A tailstock column, 300 mm square in 10 mm tube with 20 mm corner radii, is welded to a 20 mm foot plate. The plate reaches 160 mm beyond the column on two opposite sides and is bolted down 137 mm out from the column. Between column and bolts the plate can flex, and the spindle far above would sway. Design the brace for that corner.

- Two per side, 97 mm either side of the column's middle
- Sideways load on the column: 1.1 kN at 707 mm above the foot
- The M12 bolts' centres lie at least 48 mm to the side of a brace's middle
- Column and foot plate are mild steel
- 160 a year

The load gives 1.1 kN × 0.707 m = 780 N m at the foot. Neither tube nor plate is near its strength, so the brace is there for stiffness: it shortens the free length of plate between column and bolts.

I make it tall and narrow, 260 mm up the column and 125 mm out along the foot. That covers most of the 137 mm to the bolt line and leaves 35 mm of plate in front for the weld. It is 15 mm thick, between the tube's 10 and the foot's 20.

The shape is a laser-cut triangle of S235 with both tips cut off to 12 mm, so the welds can run round a blunt end. The square corner is snipped off at 45 degrees, 15 mm along each edge, which clears a 10 mm bead by 3.5 mm. Left whole, it would land on the weld between column and foot, and a bead with legs of 7 to 10 mm would hold the brace off its seats. At 97 mm off the middle it meets the column on its flat, but well toward the side walls, where the tube's face gives less than in its middle.

The part in FreeCAD (millimetres):

```python
"""Tail gusset, drawn lying flat: from the corner between column and foot, x runs out along the foot and y up the column."""

import FreeCAD as App
import Part
from FreeCAD import Vector

TAIL_GUSSET = (125, 260, 15)
TAIL_SNIP = 15  # off the square corner along each edge, to clear the weld between column and foot


def gusset(width, height, thickness, snip):
    points = [(snip, 0), (width, 0), (width, 12), (12, height), (0, height), (0, snip)]
    outline = Part.makePolygon([Vector(x, y, 0) for x, y in points + points[:1]])
    return Part.Face(outline).extrude(Vector(0, 0, thickness))


result = gusset(*TAIL_GUSSET, TAIL_SNIP)
Part.show(result)
```
